Two of these form the sloping sides of a malt hopper that lifts out of its mill. Heights are from the housing's underside, other distances from its middle.

- **Position:** undersides at 45 degrees, meeting in a line 41.5 mm up. They rest on side walls 77 mm apart and 80 mm high, and must not rock there. End plates stand 173.5 mm apart.
- **Hopper ends:** 148.4 mm apart inside, 1 mm thick. Outward flanges lie on the slopes from 22 mm up the slope, measured from the meeting line, with 3.2 mm holes 30, 106, 182 and 258 mm up the slope, 81 mm out. Each end's tongue passes down between the rollers.
- **Rollers:** 35 mm across, 146 mm long, axes 35 mm up and about 18 mm out; one moves by 1 mm.
- **Rubber rings on them:** 38 mm across, 77.5 to 83.5 mm out. Spilt grain must not reach them.

At least 4.5 L; 30 N of malt. For storage, at most 270 mm up the slope. 2,000 a year.

The load is light, so 1 mm aluminium 5052-H32 will do, laser cut, folded on the brake and anodised. The sheet is 173 mm wide, for 0.5 mm of play between the end plates, and ends 267 mm up the slope. Two of them hold 188² × 148 mm = 5.2 L.

The foot stops 18 mm up the slope from the meeting line. That leaves a 24 mm throat, eight kernels of 3 mm, and keeps the sheet clear of the rollers.

Four tabs do the rest. Two at the foot are bent level and roof the rings; with the opposite slope's tabs they nearly meet in the middle. The 2 mm reliefs beside them let the tongues through. Two more, 12 mm long, are bent 40 degrees downward just inside the side wall. They lead the hopper in and keep it from rocking.

All bends have a 1 mm inner radius, and the reliefs have round ends so that they don't start a tear.

The part in CadQuery (millimetres):

```python
"""Hopper slope, laid flat: x runs up the slope from the meeting line, y along the rollers from the middle, z from the underside into the hopper."""

from math import cos, radians, sin, sqrt
import cadquery as cq

FLANGE_T = 1
ROLLER_L = 171
KNURL_L = 146
END_FLOAT = 0.5
BAR_T, BAR_H = 15, 80
HOUSING_W, WALL_L = 107, ROLLER_L + END_FLOAT + 2 * FLANGE_T
WALL_X = (HOUSING_W - BAR_T) / 2
SHEET, BEND_R, CORNER_R = 1, 1, 2
HOPPER_PLAY, TONGUE_GAP = 0.5, 1.2  # between the end plates; from a tongue to the barrels' ends
HOPPER_L = WALL_L - HOPPER_PLAY
HOPPER_INSIDE = KNURL_L + 2 * TONGUE_GAP
APEX_H = BAR_H - (WALL_X - BAR_T / 2)
SLOPE_TOP = 267  # storage allows 270
SLOPE_FOOT, FLANGE_FOOT = 18, 22  # the slopes leave a throat of 24
TAB_RELIEF = 2
ROOF_L, ROOF_ANGLE = 13.5, 45  # level tabs, which cover the friction rings and catch spilt grain
ROOF_W = (HOPPER_L - HOPPER_INSIDE - SHEET - TAB_RELIEF) / 2  # the tongue passes through the middle of the relief
SEAT_TAB_L, SEAT_TAB_W, SEAT_TAB_ANGLE = 12, 8, 40  # tabs that lead in between the side walls and keep the hopper from rocking
SEAT_TAB_AT = (BAR_H - APEX_H) * sqrt(2) - HOPPER_PLAY / 2
RIVET_HOLE = 3.2
RIVET_Y = 81
RIVETS = [30 + 76 * i for i in range(4)]  # the lowest lies inside the housing
SIDES = (-1, 1)
TABS = [(SEAT_TAB_AT, SEAT_TAB_L, SEAT_TAB_W, -SEAT_TAB_ANGLE), (FLANGE_FOOT, ROOF_L, ROOF_W, ROOF_ANGLE)]


def hopper_slope_face():
    """The flat middle of a slope, cut back round its four tabs."""
    face = (
        cq.Workplane("XY")
        .box(SLOPE_TOP - SLOPE_FOOT, HOPPER_L, SHEET, centered=(False, True, False))
        .translate((SLOPE_FOOT, 0, 0))
        .edges("|Z and >X")
        .fillet(CORNER_R)
    )
    for root, length, width, _ in TABS:
        notches = (
            cq.Workplane("XY")
            .pushPoints([(root - (length + TAB_RELIEF) / 2, s * HOPPER_L / 2) for s in SIDES])
            .rect(length + TAB_RELIEF, 2 * (width + TAB_RELIEF))
            .extrude(SHEET)
        )
        reliefs = (
            cq.Workplane("XY")
            .pushPoints([(root, s * (HOPPER_L / 2 - width - TAB_RELIEF / 2)) for s in SIDES])
            .slot2D(2 * TAB_RELIEF, TAB_RELIEF)
            .extrude(SHEET)
        )
        face = face.cut(notches).cut(reliefs)
    rivet_holes = (
        cq.Workplane("XY")
        .pushPoints([(r, s * RIVET_Y) for r in RIVETS for s in SIDES])
        .circle(RIVET_HOLE / 2)
        .extrude(SHEET)
    )
    return face.cut(rivet_holes)


def tab(root, length, width, angle):
    """A tab at the edge of a slope, which points down it and is bent into the hopper, or by a negative angle away from it."""
    centre = SHEET + BEND_R if angle > 0 else -BEND_R
    side = 1 if angle > 0 else -1
    bend = radians(abs(angle))
    inner, outer = BEND_R, BEND_R + SHEET

    def at(radius, turn, along=0):
        """The point at a radius and turn of the bend, or further along the straight part."""
        return (
            root - radius * sin(turn) - along * cos(turn),
            centre + side * (along * sin(turn) - radius * cos(turn)),
        )

    return (
        cq.Workplane("XZ", origin=(0, HOPPER_L / 2, 0))
        .moveTo(*at(inner, 0))
        .threePointArc(at(inner, bend / 2), at(inner, bend))
        .lineTo(*at(inner, bend, length))
        .lineTo(*at(outer, bend, length))
        .lineTo(*at(outer, bend))
        .threePointArc(at(outer, bend / 2), at(outer, 0))
        .close()
        .extrude(width)
    )


slope = hopper_slope_face()
for sizes in TABS:
    part = tab(*sizes)
    slope = slope.union(part).union(part.mirror("XZ"))

result = slope
```
